Wanted: a small bracket that ties a levelling rod to the tower of a rover's suspension. It stands on a flat steel shelf, 2.66 mm thick, over an aluminium plate with two M5 threads 34 mm apart along the rover. Its datum is the shelf's upper face, midway between the threads. The rod ends in a ball joint with an 8 mm bore, whose centre must be 27.3 mm above the shelf and 15 mm to the body's side of the line through the threads. The ball is 12 mm wide, and a 3 mm spacer belongs beside it so that the joint can tilt. The rod pulls and pushes along the rover with up to 1.7 kN. The shelf is 56 mm long. Two a year, outdoors in dust.

Ball and spacer take 6 + 3 of the 15 mm, so the bracket's face must lie 6 mm from the line of the threads. A 12 mm thick piece centred on that line gives exactly this, and the screws pass through its middle.

It is an upturned T, milled from 6061: a foot 46 mm long and 8 high, and a 16 mm wide post, rounded at the top, with an M8 thread for the joint's bolt. Above the fillets, 1.7 kN × 15.8 mm = 27 N m bends a 12 × 16 section to 52 MPa. The ball's offset adds 26 N m of twist, about 50 MPa of shear. Both are well within 6061-T6.

The foot's holes are 5.5 mm, at ±17. The fillets beside the post are 3.5 mm and end at 11.5, so the screws' 9.5 mm heads lie flat. The long foot keeps the tipping force in either screw near 1.2 kN.

The model, in CadQuery:

```python
"""Rod anchor. x runs along the rover and y is up; the origin lies 49.66 mm straight below the datum on the shelf's upper face."""

import cadquery as cq

SHEET = 2.66
CLEAR = {3: 3.4, 4: 4.5, 5: 5.5, 8: 9}  # clearance holes
TOWER_STEP = 47
STEP_SCREW_X = 17
ANCHOR_L, ANCHOR_T, ANCHOR_FOOT, ANCHOR_R, BALL_Z = 46, 12, 8, 8, 77

seat = TOWER_STEP + SHEET
foot_top = seat + ANCHOR_FOOT

anchor = (
    cq.Workplane("XY")
    .workplane(offset=-ANCHOR_T / 2)
    # y is the height above the origin; the foot stands at y = seat
    .moveTo(-ANCHOR_L / 2, seat)
    .lineTo(ANCHOR_L / 2, seat)
    .lineTo(ANCHOR_L / 2, foot_top)
    .lineTo(ANCHOR_R, foot_top)
    .lineTo(ANCHOR_R, BALL_Z)
    .threePointArc((0, BALL_Z + ANCHOR_R), (-ANCHOR_R, BALL_Z))
    .lineTo(-ANCHOR_R, foot_top)
    .lineTo(-ANCHOR_L / 2, foot_top)
    .close()
    .extrude(ANCHOR_T)
)

# inner corners between the foot and the upright
anchor = (
    anchor.edges("|Z")
    .edges(cq.selectors.BoxSelector(
        (-ANCHOR_R - 1, foot_top - 1, -ANCHOR_T),
        (ANCHOR_R + 1, foot_top + 1, ANCHOR_T),
    ))
    .fillet(3.5)
)

anchor = anchor.faces(">Z").workplane(origin=(0, BALL_Z, 0)).hole(8)  # M8
anchor = (
    anchor.faces("<Y")
    .workplane(origin=(0, seat, 0))
    .pushPoints([(i * STEP_SCREW_X, 0) for i in (-1, 1)])
    .hole(CLEAR[5])
)

result = anchor
```
